A 32 g toy dog walks by swinging its rump, which pushes its four paws forward and back in turn. Each paw needs a sole that lets it slip forward and stops it from slipping back.
- Load: about 0.08 N per paw; smooth tables, dry.
- Paw: hard plastic, its underside 0.45 mm off the floor while the dog stands on its soles. It may touch down and slide when it goes forward.
- Room in the paw: 6 mm long and 6 mm wide, up to 5.5 mm above the floor. The sole goes in from the paw's inner side, where a panel then covers it.
- The same piece must serve left and right, front and rear, and must not go in back to front.
- Quantity: 1,200,000 a year.

Grip in one direction calls for a pawl. Mine is a flap 0.6 mm thick and 5.2 mm wide, raked 30 degrees toward the tail. Dragged forward, it folds and the paw slides on its own hard underside. Pushed back, it stands up, because tan 30 is 0.58 and soft TPE has more friction than that. It then lies against the front wall of its slot in the paw, which must run 0.1 mm ahead of the flap at the same rake, down to the paw's underside. That wall takes the push: alone, so soft a flap would bend over forward and let the paw slip back. Behind the flap, the slot needs 1 mm at the bottom for folding.

It must fold under very little weight. In TPE of 40 Shore A, about 1.5 MPa, a 3 mm flap gives 1 mm for 0.016 N, well under the 0.08 N on the paw.

The head above it is 5 mm long and 2.4 mm high. A 0.9 mm key hangs from its front end, so the sole fits its seat one way only; reversed, it would walk the dog backward. The whole sole has one constant section across its width, which makes a simple moulding and suits all four paws.

The model, in FreeCAD:

```python
"""Sole. The pawl's round tip stands on z = 0."""

import math
import FreeCAD as App
import Part
from FreeCAD import Vector

SOLE_W = 5.2
PAWL_T = 0.6
PAWL_RAKE = 30
SOLE_L, SOLE_Z, SOLE_TOP, SOLE_KEY = 5, 2.6, 5, 0.9  # its head is keyed inside the paw, and the panel shuts it in


def pawl_face(z, side):
    """The pawl's front (-1) or back (1) at this height, as (x, z)."""
    rake = math.radians(PAWL_RAKE)
    return (SOLE_Z - z) * math.tan(rake) + side * PAWL_T / 2 / math.cos(rake), z


def sole_head():
    """A sole's head, seen from the side: from behind the pawl, over the top and round its key."""
    half, key = SOLE_L / 2, SOLE_Z - SOLE_KEY
    return [(half, SOLE_Z), (half, SOLE_TOP), (-half, SOLE_TOP), (-half, key), (SOLE_KEY - half, key), (SOLE_KEY - half, SOLE_Z), pawl_face(SOLE_Z, -1)]


rake, r = math.radians(PAWL_RAKE), PAWL_T / 2
front, back = (pawl_face(r + side * r * math.sin(rake), side) for side in (-1, 1))
tip = ((SOLE_Z - r) * math.tan(rake) + r * math.sin(rake), r - r * math.cos(rake))

points = [Vector(x, -SOLE_W / 2, z) for x, z in [back, pawl_face(SOLE_Z, 1), *sole_head(), front]]
outline = Part.makePolygon(points)
arc = Part.Arc(points[-1], Vector(tip[0], -SOLE_W / 2, tip[1]), points[0]).toShape()
sole = Part.Face(Part.Wire(outline.Edges + [arc])).extrude(Vector(0, SOLE_W, 0))

result = sole
Part.show(result)
```
